- Three of these join the two side plates of a quadcopter's camera cage and keep their inner faces 18 mm apart.
- At each end an M2 x 6 button-head screw comes through a 2 mm plate with a 2.2 mm hole.
- Small plastic holders for a transmitter and antennas are pushed along two of the standoffs. They grip by their own spring and must not turn.
- Worst load: 150 N along the axis, when the craft tumbles onto its side.
- Every gram counts, and the screws will be undone for repairs.
- 900 a year.

Holders that must not turn call for flats, and hexagon bar brings them ready made. The piece is sawn from 6061-T6 bar, 3.5 mm across flats, then faced, drilled and tapped at each end in the lathe. Only the 18 mm length and the threads need machining.

A 6 mm screw through a 2 mm plate reaches 4 mm in. The M2 thread is 5 mm deep, so the screw clamps the plate before it runs out of thread. The drill goes to 6.8 mm to give the tap room, which leaves 4.4 mm solid in the middle.

At the threads the section is 10.6 - 3.1 = 7.5 mm², so 150 N gives 20 MPa, far below the alloy's yield. The thinnest wall, from thread to flat, is 0.75 mm.

The part in CadQuery (millimetres):

```python
"""Standoff."""

import math

import cadquery as cq

M2 = 2
M2_PITCH = 0.4
CAGE_W = 18
STANDOFF_AF, STANDOFF_THREAD, STANDOFF_DRILL = 3.5, 5, 6.8


def turned(profile):
    """A round body from its (radius, z) profile."""
    return cq.Workplane("XZ").polyline(profile).close().revolve(360, (0, 0, 0), (0, 1, 0))


core, point = (M2 - M2_PITCH) / 2, 0.5
hole = [(0, 0), (M2 / 2, 0), (M2 / 2, STANDOFF_THREAD), (core, STANDOFF_THREAD), (core, STANDOFF_DRILL - point), (0, STANDOFF_DRILL)]

standoff = (
    cq.Workplane("XY")
    .polygon(6, STANDOFF_AF / math.cos(math.pi / 6))
    .extrude(CAGE_W)
    .cut(turned(hole))
    .cut(turned([(r, CAGE_W - z) for r, z in hole]))
)

result = standoff
```
